- Job: swings a small antenna arm through 90 degrees, once, in orbit, when its hold-down line is cut.
- Datum: the hinge axis, with the arm stowed and pointing forward.
- The arm turns on a 2.5 mm pin. Between the fork's side wall and the arm's face, 7.8 mm of pin is free.
- Fixed side: the fork's roof lies 2.2 mm above the axis. Next to the side wall it runs 8 mm forward. The back wall is 3.2 mm behind the axis.
- Moving side: a ledge on the arm, 2.1 mm below the axis, from 4 to 12.5 mm forward. It is 2 mm wide and adjoins the arm's face.
- Torque: at most 25 N mm stowed, and at least 4 N mm left after the swing.
- Vacuum, -20 to +60 °C, after months stowed.
- One a year.

The torque may fall only from 25 to 4 N mm over 90 degrees, so the spring must be soft and well wound up. A torsion coil round the pin does this in the room given.

I take 0.6 mm wire of 301 spring steel on a 3.6 mm mean diameter, with 10.5 turns. Its rate is 190,000 × 0.6⁴ / (64 × 3.6 × 10.5) = 10 N mm per radian. Wound up 120 degrees when stowed, it gives 21 N mm, and 5 N mm with the last 30 degrees.

The half turn brings both legs out forward, on opposite sides of the pin. The 6.5 mm leg bears on the roof and the 9 mm leg on the ledge.

The bore is 3.0 mm, which leaves 0.25 mm round the pin. At a pitch of 0.65 mm the coil is 7.4 mm long over its wire, inside the 7.8 mm. The model shows the spring stowed, already wound up. Coiled to that form, it would give no torque there, so it must be made with 120 degrees less: 10.17 turns on a mean diameter of 3.6 × 10.5 / 10.17 = 3.72 mm, which closes to 3.6 mm as it is wound up. Free, with the 6.5 mm leg forward, the 9 mm leg points 120 degrees away from forward, turned by way of down. This free form is coiled and its straight legs are fed in one run on a wire bender.

The model, in CadQuery:

```python
"""Antenna spring, drawn stowed and wound up, not free. Z runs along the hinge axis from the fork's side wall to the arm; -Y is forward and X is up."""

from math import asin, cos, degrees, radians, sin
import cadquery as cq

SWING_R = 2.2
KICK_WIRE = 0.6
KICK_R = 1.8
KICK_PITCH = 0.65
KICK_TURNS = 10.5
KICK_LEGS = (6.5, 9)
NORTH = (0, 1, 0)


def polar(radius, angle):
    return cq.Vector(radius * cos(radians(angle)), radius * sin(radians(angle)), 0)


def leg_tips(radius, pitch, wind, legs):
    return [cq.Vector(radius, -legs[0], 0), polar(radius, wind) + polar(legs[1], wind + 90) + cq.Vector(0, 0, pitch * wind / 360)]


def torsion_spring(wire, radius, pitch, tips):
    coil = cq.Wire.makeHelix(pitch, tips[1].z, radius).Edges()[0]
    way = cq.Wire.assembleEdges(
        [
            cq.Edge.makeLine(tips[0], coil.startPoint()),
            coil,
            cq.Edge.makeLine(coil.endPoint(), tips[1]),
        ]
    )
    return (
        cq.Workplane(cq.Plane(origin=tips[0], xDir=(1, 0, 0), normal=NORTH))
        .circle(wire / 2)
        .sweep(cq.Workplane(obj=way), transition="transformed")
    )


KICK_LEAN = degrees(asin((SWING_R - KICK_R - KICK_WIRE / 2) / KICK_LEGS[0]))  # the fixed leg's tip bears on the mount's roof
KICK_WIND = 360 * KICK_TURNS - KICK_LEAN
KICK_TIPS = leg_tips(KICK_R, KICK_PITCH, KICK_WIND, KICK_LEGS)


def make_antenna_spring():
    return torsion_spring(KICK_WIRE, KICK_R, KICK_PITCH, KICK_TIPS)


result = make_antenna_spring()
```
